- Rear body of a servo motor; carries the shaft's rear bearing, a holding brake and an encoder. 20,000 a year.
- Datum: front joint face, mm rearward. Angles: wires at 90°, anticlockwise seen from the rear.
- Frame: 60 square, bore 56; M3 threads at radius 31, 32° and every 90°; 2.5 dowel, 4 proud, radius 31, 238°. Wires pass 14 wide.
- Brake: diameter 51, seat at 29, M3 threads at radius 22, 30/150/270°. Its 25.96 spigot enters the bearing's seat as far as 30.5.
- Bearing: 26 x 8, from 30.5 to 38.5.
- Encoder: seat at 41, pilot 20 x 1.5, M2.5 at radius 21.5, 0/120/240°. Its 16.4 nose turns inside the pilot.
- Cover: M2.5 at radius 31, 58° and every 90°.
- Mounting screws with 7 mm heads pass at ±24.75, ±24.75.
- Loads: 2.2 N m from the brake; 163 N rearward and 70 N sideways from the bearing. Splashed outside.

Bearing, brake and encoder must share one axis, inside a shape with recessed corners, pads and bosses. Die-cast A380 gives that shape; turning gives the seats.

The spigot (55.97), brake seat and bearing bore are cut from the front end, the encoder's pilot and face from the rear. The cast room is 53 mm wide at the mouth and narrows by 1.3° a side, which still leaves 0.3 mm round the brake at its seat. The wall at the flats starts at 3.5 mm.

Three pads carry the brake. Each leaves 4 mm under its screw head, which sits in a pocket open to the rear, below the encoder's face. The rear wall stops the bearing and leaves a 17 mm hole, 0.3 mm clear of the turning nose, to hold back brake dust. Corners are recessed 10 mm for the mounting screws. A 14 mm slot through the spigot passes the wires.

The model, in FreeCAD:

```python
"""Brake housing. Z runs rearward from the front joint face; sizes that end in _AT are counted from the motor's mounting face, 52.5 mm ahead of it."""

import math
import FreeCAD as App
import Part
from FreeCAD import Vector

SIDE = 60
HALF = SIDE / 2
RECESS, RECESS_R, LOBE_R = 10, 6.5, 2.5
LOBE_CIRCLE_R, BODY_SCREW_A = 31, 32
COVER_SCREW_A = 90 - BODY_SCREW_A
M25, M3 = 2.5, 3
PITCH = {M25: 0.45, M3: 0.5}
CLEAR = {M25: 2.9, M3: 3.4}
DOWEL_D = 2.5
DOWEL_HOLE = 4.5
DOWEL_DRILL = 2.3
DOWEL_LOOSE = DOWEL_D + 0.03
LEAD_IN = 0.4
STOCK = 0.4
SPIGOT_L, SPIGOT_PLAY = 2, 0.03
REAR_BEARING, REAR_BEARING_AT = (10, 26, 8), 83  # 6000 with rubber seals and C3 clearance for its m5 seat
REAR_BEARING_END_AT = REAR_BEARING_AT + REAR_BEARING[2]
FRAME_AT, FRAME_L = 7.5, 45
STATOR_D = 56
WIRE_NOTCH_W = 14
HOUSING_AT, HOUSING_L, HOUSING_DRAFT = FRAME_AT + FRAME_L, 41, 0.5
HOUSING_END_AT = HOUSING_AT + HOUSING_L
HOUSING_BORE_R, CORE_DRAFT, END_WALL = 26.5, 1.3, 3.5
REAR_BOSS_R, SHIELD_HOLE_D = 16.3, 17
PAD_W, PAD_POCKET_D, PAD_T = 9.5, 6.4, 4  # pads that carry the brake
REAR_PILOT_D, REAR_PILOT_H = 20, 1.5  # centres the encoder
COVER_THREAD_L = 6.5
BRAKE_D = 51
YOKE_SPIGOT_L = 1.5
BRAKE_SEAT_AT = REAR_BEARING_AT - YOKE_SPIGOT_L
SPACER_A = 30
BRAKE_SCREW_R, BRAKE_SCREW_A = 22, SPACER_A
ENCODER_SCREW_R = 21.5
ENCODER_THREAD_L = 6


def tan(a):
    return math.tan(math.radians(a))


def polar(r, a):
    return r * math.cos(math.radians(a)), r * math.sin(math.radians(a))


def ring_of(r, count, start=0):
    return [polar(r, start + 360 * k / count) for k in range(count)]


BODY_SCREWS = ring_of(LOBE_CIRCLE_R, 4, BODY_SCREW_A)
COVER_SCREWS = ring_of(LOBE_CIRCLE_R, 4, COVER_SCREW_A)
DOWEL = COVER_SCREWS[2]
BRAKE_SCREWS = ring_of(BRAKE_SCREW_R, 3, BRAKE_SCREW_A)
ENCODER_SCREWS = ring_of(ENCODER_SCREW_R, 3)


def closed_wire(corners):
    """A closed wire through the corners (point, radius), each rounded by its radius."""
    bends = []
    for k, (p, radius) in enumerate(corners):
        if not radius:
            bends.append((p,))
            continue
        back = (corners[k - 1][0] - p).normalize()
        ahead = (corners[(k + 1) % len(corners)][0] - p).normalize()
        half = back.getAngle(ahead) / 2
        middle = (back + ahead).normalize()
        reach = radius / math.tan(half)
        bends.append((p + back * reach, p + middle * (radius / math.sin(half) - radius), p + ahead * reach))
    edges = []
    for k, bend in enumerate(bends):
        edges.append(Part.LineSegment(bends[k - 1][-1], bend[0]).toShape())
        if len(bend) == 3:
            edges.append(Part.Arc(*bend).toShape())
    return Part.Wire(edges)


def revolved(*points):
    """A half section (radius, z) revolved about Z; a third number rounds that corner."""
    wire = closed_wire([(Vector(p[0], 0, p[1]), p[2] if len(p) > 2 else 0) for p in points])
    return Part.Face(wire).revolve(Vector(0, 0, 0), Vector(0, 0, 1), 360)


def rounded(points, z=0):
    """A flat outline (x, y) at height z; a third number rounds that corner."""
    return closed_wire([(Vector(p[0], p[1], z), p[2] if len(p) > 2 else 0) for p in points])


def turned(points, count):
    """The points of one pitch, repeated round the axis."""
    return [(*polar(math.hypot(p[0], p[1]), math.degrees(math.atan2(p[1], p[0])) + 360 * k / count), *p[2:]) for k in range(count) for p in points]


def body_outline(z=0, inset=0):
    """The square with its four corners recessed for the mounting screws."""
    flat, step = HALF - inset, HALF - RECESS - inset
    return rounded(turned([(flat, step, LOBE_R - inset), (step, step, RECESS_R + inset), (step, flat, LOBE_R - inset)], 4), z)


def slot_outline(r, reach, z):
    return Part.Wire([
        Part.LineSegment(Vector(0, -r, z), Vector(reach, -r, z)).toShape(),
        Part.Arc(Vector(reach, -r, z), Vector(reach + r, 0, z), Vector(reach, r, z)).toShape(),
        Part.LineSegment(Vector(reach, r, z), Vector(0, r, z)).toShape(),
        Part.Arc(Vector(0, r, z), Vector(-r, 0, z), Vector(0, -r, z)).toShape(),
    ])


def slots(places, width, z, height, reach=12, angle=3):
    """Round-ended slots that run outward from each place (x, y, angle), extruded along Z, up or down, their sides leaning out by the draft angle."""
    solids = []
    for x, y, a in places:
        root = slot_outline(width / 2, reach, z)
        tip = slot_outline(width / 2 + abs(height) * tan(angle), reach, z + height)
        slot = Part.makeLoft([root, tip], True, True)
        slot.Placement = App.Placement(Vector(x, y, 0), App.Rotation(Vector(0, 0, 1), a))
        solids.append(slot)
    return solids


def radial(r, angles):
    return [(*polar(r, a), a) for a in angles]


def drilled(d, thread_l, pitches=3):
    """Depth of the tap drill's full diameter, so many pitches past the thread."""
    return thread_l + pitches * PITCH[d]


def tapped(d, thread_l, pitches=3):
    """A blind tapped hole from z = 0 down."""
    r, deep = (d - PITCH[d]) / 2, drilled(d, thread_l, pitches)
    return revolved((0, 0), (d / 2, 0), (d / 2, -thread_l), (r, -thread_l), (r, -deep), (0, -deep - r / tan(70)))


def reamed(d):
    """A blind dowel hole from z = 0 down."""
    r, deep = DOWEL_DRILL / 2, DOWEL_HOLE + 0.6
    return revolved((0, 0), (d / 2, 0), (d / 2, -DOWEL_HOLE), (r, -DOWEL_HOLE), (r, -deep), (0, -deep - r / tan(70)))


def copies(shape, places, z):
    """The shape at each place (x, y), at height z."""
    return [shape.translated(Vector(x, y, z)) for x, y in places]


def outside_of(cut):
    """The stock that a turning tool takes off along that line."""
    return revolved(*cut, (cut[-1][0], cut[0][1]))


def inside_of(cut):
    return revolved((0, cut[0][1]), *cut, (0, cut[-1][1]))


def housing_room():
    """The room for the brake, with the bearing boss, three pads for the brake and three bosses for the encoder."""
    floor, seat, mouth = HOUSING_L - END_WALL, BRAKE_SEAT_AT - HOUSING_AT - STOCK, -SPIGOT_L
    boss_r = REAR_BEARING[1] / 2 - STOCK
    room = revolved((0, mouth), (HOUSING_BORE_R, mouth), (HOUSING_BORE_R - (floor - mouth) * tan(CORE_DRAFT), floor, 1.2), (REAR_BOSS_R + 0.5, floor, 1.2), (REAR_BOSS_R, seat), (0, seat))
    pads = slots(radial(REAR_BOSS_R - 2, [BRAKE_SCREW_A + 120 * k for k in range(3)]), PAD_W, seat, floor - seat, 14)
    room = room.cut(pads)
    bosses = slots(radial(ENCODER_SCREW_R + 0.2, [0, 120, 240]), 5.4, floor - 6, 6)
    room = room.cut(bosses)
    deep, hole_r = REAR_BEARING_END_AT - HOUSING_AT - STOCK, SHIELD_HOLE_D / 2 - STOCK
    bearing = revolved((0, seat), (boss_r, seat), (boss_r - 0.5, deep, 0.8), (hole_r, deep), (hole_r - 0.3, HOUSING_L + REAR_PILOT_H), (0, HOUSING_L + REAR_PILOT_H))
    return room.fuse(bearing).removeSplitter()


def housing_casting():
    end, spigot_r, pilot_r = HOUSING_L + STOCK, STATOR_D / 2 + STOCK, REAR_PILOT_D / 2 + STOCK
    body = Part.makeLoft([body_outline(-STOCK), body_outline(end, (end + STOCK) * tan(HOUSING_DRAFT))], True, True)
    spigot = revolved((0, -SPIGOT_L), (spigot_r, -SPIGOT_L), (spigot_r + 0.1, -STOCK), (0, -STOCK))
    pilot = revolved((0, end), (pilot_r + 0.1, end), (pilot_r, HOUSING_L + REAR_PILOT_H), (0, HOUSING_L + REAR_PILOT_H))
    casting = body.fuse(spigot).fuse(pilot).removeSplitter()
    casting = casting.cut(housing_room())
    casting = casting.cut(slots([(0, HALF - 4, 90)], WIRE_NOTCH_W, -STOCK, -SPIGOT_L))
    pocket_z = BRAKE_SEAT_AT - HOUSING_AT + PAD_T
    pocket = Part.makeCone(PAD_POCKET_D / 2 - 0.2, PAD_POCKET_D / 2 + 0.35, end - pocket_z)
    return casting.cut(copies(pocket, BRAKE_SCREWS, pocket_z)).removeSplitter()


def housing_front_cut():
    """Spigot and joint face, then the brake's seat and the bearing bore."""
    spigot, bore, seat = (STATOR_D - SPIGOT_PLAY) / 2, REAR_BEARING[1] / 2, BRAKE_SEAT_AT - HOUSING_AT
    deep, hole = REAR_BEARING_END_AT - HOUSING_AT, SHIELD_HOLE_D / 2
    rim = BRAKE_D / 2 + 0.25
    return ([(spigot - LEAD_IN, -SPIGOT_L), (spigot, LEAD_IN - SPIGOT_L), (spigot, 0), (SIDE * 0.62, 0)],
            [(rim, seat - 2), (rim, seat), (bore + LEAD_IN, seat), (bore, seat + LEAD_IN), (bore, deep), (hole, deep), (hole, HOUSING_L + REAR_PILOT_H)])


def housing_rear_cut():
    pilot, end = REAR_PILOT_D / 2, HOUSING_L + REAR_PILOT_H
    return [(pilot - LEAD_IN, end), (pilot, end - LEAD_IN), (pilot, HOUSING_L), (SIDE * 0.62, HOUSING_L)]


outer, inner = housing_front_cut()
housing = housing_casting()
housing = housing.cut(outside_of(outer))
housing = housing.cut(inside_of(inner))
housing = housing.cut(outside_of(housing_rear_cut()))

brake_hole_l = HOUSING_END_AT - BRAKE_SEAT_AT + 1
holes = copies(Part.makeCylinder(CLEAR[M3] / 2, HOUSING_L + 10), BODY_SCREWS, -5)
holes += copies(Part.makeCylinder(CLEAR[M3] / 2, brake_hole_l), BRAKE_SCREWS, HOUSING_L - brake_hole_l)
holes += copies(tapped(M25, COVER_THREAD_L), COVER_SCREWS, HOUSING_L)
holes += copies(tapped(M25, ENCODER_THREAD_L), ENCODER_SCREWS, HOUSING_L)
holes += copies(reamed(DOWEL_LOOSE).rotated(Vector(0, 0, 0), Vector(1, 0, 0), 180), [DOWEL], 0)
housing = housing.cut(holes)

result = housing.removeSplitter()
Part.show(result)
```
